A drone's landing gear comes in an upper and a lower half, bent from 25 x 2 mm tube, and each of the four legs needs a joint where the halves meet end to end. Each tube has a cross hole for an M6 bolt 16 mm from its end. The upper half comes down from above once the lower one stands, and because of the splay it can't slide endwise into two joints at once. A fire hose and lance hang from the lower half: they pull each leg straight down with 150 N and push it fore or aft with 200 N, applied 215 mm below the joint. Seen from the side, the legs splay by 14°, so that point also lies 54 mm further out than the joint. Rain and grit get everywhere. The shop needs 240 joints a year.

If the rest of the frame gives no help, the joint has to carry 200 N x 0.215 m = 43 N m from the push and 150 N x 0.054 m = 8 N m from the pull, at worst 51 N m together. An outside sleeve does this without narrowing the tubes. It also solves the assembly: with a plain bore from end to end, it slides down the lower leg until the upper half is in place, and then back over the joint.

I turn it from 6061-T6 tube, 32 mm outside, 25.4 mm inside and 64 mm long, so it covers 32 mm of each leg. Where the tubes meet it stands alone, with a section modulus of 1,940 mm³, and sees 26 MPa. Two 6.6 mm cross holes, 16 mm to each side of the middle, are drilled in a jig to match the tubes. The ends taper outside, and a 0.5 mm chamfer leads the tubes in. It is black anodised.

The model, in CadQuery:

```python
"""Leg sleeve."""

import cadquery as cq

CLEAR = {3: 3.4, 4: 4.5, 5: 5.5, 6: 6.6}  # clearance holes, ISO 273 medium
LEAD_IN = 0.5
JOINT_L = 64
JOINT_D = 32
JOINT_BORE = 25.4
JOINT_BOLT = 16
JOINT_OUT = [(JOINT_D / 2 - 1.5, -JOINT_L / 2), (JOINT_D / 2, 4 - JOINT_L / 2), (JOINT_D / 2, JOINT_L / 2 - 4), (JOINT_D / 2 - 1.5, JOINT_L / 2)]
JOINT_IN = [(JOINT_BORE / 2 + LEAD_IN, -JOINT_L / 2), (JOINT_BORE / 2, LEAD_IN - JOINT_L / 2), (JOINT_BORE / 2, JOINT_L / 2 - LEAD_IN), (JOINT_BORE / 2 + LEAD_IN, JOINT_L / 2)]


def turned(outside, inside):
    """A solid of revolution about Z between two outlines that both run upward."""
    return (
        cq.Workplane("XZ")
        .polyline(outside + inside[::-1])
        .close()
        .revolve(360, (0, 0, 0), (0, 1, 0))
    )


bolt_holes = (
    cq.Workplane("YZ")
    .pushPoints([(0, -JOINT_BOLT), (0, JOINT_BOLT)])
    .circle(CLEAR[6] / 2)
    .extrude(JOINT_D, both=True)
)

result = turned(JOINT_OUT, JOINT_IN).cut(bolt_holes)
```
